Tool faces hang under our platform by three studs, and one rotating part must lock all three. Design that part; 20 a year.

Heights count from the plate that the studs come through. Six 15 mm holes lie on a 95 mm circle, 60 degrees apart. The studs use every second one, and have notches facing the axis, just above the plate. In the open position all six holes must be clear. A turn of 30 degrees locks and should draw the face up.

The part sits on a 5 mm upright shaft. Below it is a ball bearing whose top is 1 mm above the plate; its inner ring, 7.6 mm across, turns with the shaft and takes the weight. Above, a 14 mm tall hub is fixed to it by two M3 screws on a 14 mm circle, and a board lies 20.4 mm above the plate. In the open position the two screws stand in line with two opposite holes of the plate.

The face weighs 0.3 kg. The servo gives 0.9 N m.

Three studs and a short turn suggest a triangle: its corners reach the studs, and its flat sides free them. Open, the sides clear all six holes by 7.6 mm. After 30 degrees the corners stand 46 mm from the axis, 6 mm inside the holes' edge.

The corners are rounded to 6 mm. The lowest 1.5 mm of the edge is upright, and above it a bevel rises 2.5 mm at 30 degrees to the level. The notches ride up this bevel, which draws the face up. With the corners pointing straight at the studs, the face's weight has no lever to turn the cam back.

It is 4 mm thick, enough for M3 threads right through. A boss 7 mm across and 0.5 mm high rests on the bearing's inner ring only. The hub then ends 0.9 mm under the board.

Aluminium 6061 is milled from above in one set-up, then turned over for the boss, and anodised against wear.

The model, in FreeCAD:

```python
"""Lock cam. A turn of 30 degrees wedges its bevelled corners into notches in three studs of the face; they then stand on dead centre.
It is drawn open; z = 0 is its underside without the boss, 1.5 mm above the plate."""

import math
import FreeCAD as App
import Part
from FreeCAD import Vector

BREAK = 0.3
SHAFT_D = 5
SERVO_TURN = 30
HORN_CIRCLE = 14
CAM_SIDE, CAM_CORNER, CAM_T, CAM_LAND, CAM_SLOPE = 26, 6, 4, 1.5, 30
CAM_BOSS_D, CAM_BOSS_H = 7, 0.5


def turned(angle, u, v):
    c, s = math.cos(math.radians(angle)), math.sin(math.radians(angle))
    return (u * c - v * s, u * s + v * c)


def triangle(side, corner, z=0):
    reach = 2 * (side - corner)  # from the axis to the centre of a corner's arc
    u, v = turned(60, corner, 0)
    edges = []
    for a in (0, 120, 240):
        centre = Vector(*turned(a, reach, 0), z)
        edges.append(Part.makeCircle(corner, centre, Vector(0, 0, 1), a - 60, a + 60))
        start = Vector(*turned(a, reach + u, v), z)
        end = Vector(*turned(a + 120, reach + u, -v), z)
        edges.append(Part.LineSegment(start, end).toShape())
    return Part.Wire(edges)


def bore(shape, places, d, depth):
    return shape.cut([Part.makeCylinder(d / 2, depth, Vector(x, y, 0)) for x, y in places])


def star(radii, angles):
    return [turned(a, r, 0) for a in angles for r in radii]


CONE_SCREWS = star([HORN_CIRCLE / 2], (90, 270))
FLAT_TURN = SERVO_TURN - 90
CAM_SCREWS = [turned(FLAT_TURN, *p) for p in CONE_SCREWS]

rise = CAM_T - CAM_LAND
inset = rise / math.tan(math.radians(CAM_SLOPE))

land = Part.Face(triangle(CAM_SIDE, CAM_CORNER)).extrude(Vector(0, 0, CAM_LAND))
bevel = Part.makeLoft([
    triangle(CAM_SIDE, CAM_CORNER, CAM_LAND),
    triangle(CAM_SIDE - inset, CAM_CORNER - inset, CAM_T),
], True, True)
boss = Part.makeCylinder(CAM_BOSS_D / 2, CAM_BOSS_H, Vector(0, 0, -CAM_BOSS_H))
part = land.multiFuse([bevel, boss]).removeSplitter()

shaft = Part.makeCylinder(SHAFT_D / 2, CAM_T + CAM_BOSS_H, Vector(0, 0, -CAM_BOSS_H))
countersink = Part.makeCone(SHAFT_D / 2, SHAFT_D / 2 + BREAK, BREAK, Vector(0, 0, CAM_T - BREAK))
part = part.cut(shaft).cut(countersink)
part = bore(part, CAM_SCREWS, 3, CAM_T)  # tapped M3

result = part.removeSplitter()
Part.show(result)
```
